- Needed: 10 a year, one for each wing of a small flapping robot.
- It stops the wing film from sliding off the outer end of its spar.
- Spar: carbon tube, 1.0 mm outside. Its end is the datum, and nothing may stand out beyond it.
- Film: PET, 0.0125 mm thick, its edge folded into a loose, drop-shaped sleeve, 1.6 mm across its round front and 8.3 mm round the inside. The sleeve turns on the spar and ends 0.55 mm short of the datum. It must stay free to turn.
- Film and stiffeners weigh 0.14 g, centred 65 mm from the stroke axis. The wing peaks at 139 rad/s.
- Weight at the tip costs the most, so keep it to a few milligrams.

The film pulls outward with 0.00014 × 0.065 × 139² = 0.18 N. A small ring glued to the spar holds that: over a bore length of 0.5 mm the bond has about 1.6 mm² and carries 0.11 MPa.

Nylon takes glue and is light, and a plain ring is quickly parted off from turned rod. It weighs 3.5 mg.

The outside is 3 mm. An outside of 2 mm is 0.4 mm more than the sleeve's round front, but that doesn't surely hold so limp a film: the sleeve is 8.3 mm round and such a bead only π × 2 = 6.3 mm, so the sleeve can open and slip over it. At 3 mm the bead is π × 3 = 9.4 mm round, 1.1 mm more than the sleeve. The bore of 1.05 mm leaves a thin glue line on the tube. With a length of 0.5 mm the bead ends flush with the spar and leaves the sleeve 0.05 mm to turn freely.

CAD program (CadQuery, mm):

```python
"""Tip bead. z = 0 is its inner face, toward the sleeve; the spar's end is at z = 0.5."""

import cadquery as cq

GLUE_PLAY = 0.05
BEAD_D, BEAD_L = 3, 0.5                 # 9.4 mm round: the limp sleeve, 8.3 mm round, can't open over it
SPAR_D = 1
SPAR_SEAT_D = SPAR_D + GLUE_PLAY

result = (
    cq.Workplane("XY")
    .circle(BEAD_D / 2)
    .circle(SPAR_SEAT_D / 2)
    .extrude(BEAD_L)
)
```
